This plate closes the end of a robot's side frame and holds the two bridge tubes that lead to the other side. Datum: middle of the frame's underside, x positive away from the crop.

Behind it end two steel rails, 30 wide and 50 high, at x = ±172 from z = 0; a 30 × 60 rail at x = −172, z 135 to 195; and a deck at z 0 to 6. The 50 mm bridge tubes cross in front at z = 40 and 340. Each is held at x = −115 by four M8 screws, 36 apart across and 65 in height, round a 12 mm dowel. Screws and dowel seat in a steel block welded on behind, 84 wide, 80 high and 8 thick, centred on the dowel; the deck is notched round the lower block.

A wheel's knock puts 5.45 kN sideways into the lower tube and 3.95 kN into the upper. Cable bundles must pass from the end space into the frame and be tied up. The cover leaves 377 × 408 mm. Forty a year, outdoors.

The upper tube is the hard one: 3.95 kN acts 340 mm above the base, near one side. A plain upright post would bend, so the plate's outer edge slants from the far rail up to the upper clamp and forms a brace about 36 mm wide. If the brace took the whole force it would carry 3.95 / 0.614 = 6.4 kN. Across the two slots for a cable tie, 28 × 4 mm remain, which gives 57 MPa. Reversed, with its ends held, it buckles at about 14 kN.

The plate is 374 × 390 mm, laser-cut from 4 mm S355, flat, with all holes in the same cut. A large window beside the post lets the cables through, and a smaller one lies between the two clamps. Pairs of slots in post and brace hold the ties. The dowel holes are 12.3 mm, because the block behind locates the dowel. It is welded to rails and deck, then coated.

CAD program (OpenSCAD, mm):

```openscad
/*
Bulkhead. Closes a frame's end and carries two crossbar clamps; its slanted edge braces the upper one.

Drawn flat: y is the brief's z, and the thickness lies half to each side of the origin.
POD_Z, the height of the frame's underside, BAR_Z and the ties' heights count from the floor.
*/

$fn = 96;

POD_W = 380;
POD_Z = 750;
COVER_T = 1.5;  // sheet of the cover
CLEAR = [[3, 3.4], [4, 4.5], [5, 5.5], [6, 6.6], [8, 9], [10, 11], [12, 12.3], [16, 16.3], [22, 22.3]];
RIVET_FLANGE = 1.5;
FRAME_X = POD_W / 2 - COVER_T - RIVET_FLANGE;
BAR_Z = [790, 1090];
BULKHEAD_T = 4;
BULKHEAD_H = 390;
CLAMP = [60, 80, 60];
CLAMP_X = -115;
CLAMP_HOLES = [36, 65];
DOWEL_D = 12;
TIE_SLOT = [9, 4];
TIE_BRIDGE = 13;
// on a bulkhead
POST_X = -81;
POST_TIES = [880, 1000];
BRACE_TIE = [108, 888];
BRACE_LEAN = 38;

post = CLAMP_X + CLAMP[0] / 2 + 20;
corner_r = 10;

// A centred pattern, w and h apart.
module grid(w, h, nx = 2, ny = 2) {
    for (i = [0 : nx - 1], j = [0 : ny - 1])
        translate([(i - (nx - 1) / 2) * w, (j - (ny - 1) / 2) * h])
            children();
}

// Rounds the outer corners.
module rounded(r) {
    offset(r = r) offset(delta = -r) children();
}

// A slot along y.
module slot(length, width) {
    hull()
        grid(0, length - width, 1, 2)
            circle(d = width);
}

// Two slots for a cable tie.
module tie_bridge() {
    grid(TIE_BRIDGE, 0, 2, 1)
        slot(TIE_SLOT[0], TIE_SLOT[1]);
}

// Only the ends of the slanted edge are round.
module outline() {
    hull() {
        rounded(corner_r)
            polygon([
                [-FRAME_X, 0], [FRAME_X, 0], [FRAME_X, 66],
                [post, BULKHEAD_H], [-FRAME_X, BULKHEAD_H]
            ]);
        polygon([[-FRAME_X, 0], [FRAME_X, 0], [-FRAME_X, BULKHEAD_H]]);
    }
}

linear_extrude(height = BULKHEAD_T, center = true)
    difference() {
        outline();

        rounded(corner_r)
            polygon([[post, 14], [145, 14], [145, 62], [post, 330]]);

        translate([CLAMP_X - 8, (BAR_Z[0] + BAR_Z[1]) / 2 - POD_Z])
            rounded(20)
                square([50, 190], center = true);

        for (z = POST_TIES)
            translate([POST_X, z - POD_Z])
                tie_bridge();

        translate([BRACE_TIE[0], BRACE_TIE[1] - POD_Z])
            rotate(BRACE_LEAN)
                tie_bridge();

        for (z = BAR_Z)
            translate([CLAMP_X, z - POD_Z]) {
                grid(CLAMP_HOLES[0], CLAMP_HOLES[1])
                    circle(d = lookup(8, CLEAR));
                circle(d = lookup(DOWEL_D, CLEAR));
            }
    }
```
